A drone's arm folds at a hinge near the body. This part locks the arm straight for flight, by hand, and stays on the arm when released.

Datum: the two meeting faces at x = 0 on the arm's axis, x outward.
- Body side: male thread M36 x 1.5 from x = -12.5 to 0. Behind it an O-ring, 34 x 1.5, lies in a 34 mm groove, and a square shoulder stands at x = -15.
- Arm side: 33.9 mm diameter up to x = 16.5, then 28 mm.
- A fixed collar on the arm begins at x = 40.5. Released, the part must slide back until it is at least 5 mm outside the faces.
- Load: 61 N upward, 310 mm out, with no play.
- Spray, dust and wet gloves.
- 240 a year.

The load bends the joint with 61 x 0.31 = 18.9 N m. A union nut answers this: it pulls the two faces together and takes up their play. To keep the arm from tipping over their upper edge at full load, 17 mm from the axis, it must pull with 18.9 / 0.017 = 1,100 N, which takes some 6 N m with thread and lip greased. Even then the faces bear only near that edge at full load and part slightly at the lower one; tightened less, they part further. There is still no play, because the sleeve's own stiffness holds the arm.

It is turned from 6061, with all bores on one axis. The thread is 11.5 mm long, nearly eight turns. At the outer end a lip 3 mm thick, bored to 28.2 mm, catches the step from 33.9 to 28 mm and pulls on it. The inner end stops 0.5 mm short of the shoulder, so the lip always tightens first. There the bore opens to 36.5 mm and squeezes the O-ring by 17 %, which seals this end and resists loosening. The outer end has no ring: the lip's metal contact isn't watertight, so its face must be kept greased against spray, and no jet may be turned on it.

The outside is 40 mm, and wet gloves would slip on it if it were smooth: 6 N m would take 300 N of friction. So it has twelve flutes, 1 mm deep and 5.5 mm wide, for the fingers to push on. They are milled with a 10 mm cutter from x = 4 to the outer end, and leave at least 2 mm of wall. Begun at x = 3, they would leave only 1.25 mm to the corner of the relief at the thread's end, which reaches x = 2. Grip in wet gloves and stiffness are to be tested. The thinnest wall is 1.75 mm, and even if it took the whole moment alone it would see 10 MPa. At 34 mm long, the sleeve slides back to 6.5 mm outside the faces.

CAD program (FreeCAD, mm):

```python
"""Lock sleeve."""

import FreeCAD as App
import Part
from FreeCAD import Vector

LEAD_IN, EDGE = 0.5, 0.3
HINGE_R = 170
ROOT_OUT = 155
LOCK_D = 36
LOCK_RELIEF_W = 2.5
LOCK_CLEAR_D = 36.5
SLEEVE_BORE = 34
LAND_TO = 16.5
SLEEVE_D = 40
SLEEVE_L = 34
SLEEVE_GAP = 0.5
SLEEVE_THREAD = 11.5
SLEEVE_RELIEF_W = 3
SLEEVE_LIP_D = 28.2
FLUTES, FLUTE_D, FLUTE_DEPTH, FLUTE_FROM = 12, 10, 1, 4  # for wet gloves; they begin clear of the thread's relief
ROOT_SHOULDER = ROOT_OUT - HINGE_R
SLEEVE_FROM = ROOT_SHOULDER + SLEEVE_GAP
SLEEVE_TO, LOCK_FROM = SLEEVE_FROM + SLEEVE_L, ROOT_SHOULDER + LOCK_RELIEF_W


def turned(outline):
    """A half section of (radius, height) points, revolved about the z axis."""
    points = [Vector(r, 0, z) for r, z in outline]
    half = Part.Face(Part.makePolygon(points + points[:1]))
    return half.revolve(Vector(0, 0, 0), Vector(0, 0, 1), 360)


def make_lock_sleeve():
    """A union nut, drawn along z, which is the brief's x: z = 0 lies at the meeting faces, and z runs outward.
    It runs on the body side's thread, and its lip draws the arm's face onto the body's. It never reaches the shoulder."""
    out, clear, crest, bore, lip = SLEEVE_D / 2, LOCK_CLEAR_D / 2, LOCK_D / 2, SLEEVE_BORE / 2, SLEEVE_LIP_D / 2
    thread_to = LOCK_FROM + SLEEVE_THREAD
    sleeve = turned([(clear + EDGE, SLEEVE_FROM), (out - LEAD_IN, SLEEVE_FROM), (out, SLEEVE_FROM + LEAD_IN), (out, SLEEVE_TO - LEAD_IN), (out - LEAD_IN, SLEEVE_TO),
                     (lip + EDGE, SLEEVE_TO), (lip, SLEEVE_TO - EDGE), (lip, LAND_TO), (bore, LAND_TO), (bore, thread_to + SLEEVE_RELIEF_W), (clear, thread_to + SLEEVE_RELIEF_W),
                     (clear, thread_to), (crest, thread_to), (crest, LOCK_FROM), (clear, LOCK_FROM), (clear, SLEEVE_FROM + EDGE)])
    flute = Part.makeCylinder(FLUTE_D / 2, SLEEVE_L, Vector(out + FLUTE_D / 2 - FLUTE_DEPTH, 0, FLUTE_FROM))  # runs out past the outer end
    flutes = [flute.rotated(Vector(0, 0, 0), Vector(0, 0, 1), i * 360 / FLUTES) for i in range(FLUTES)]
    return sleeve.cut(flutes)


result = make_lock_sleeve()
Part.show(result)
```
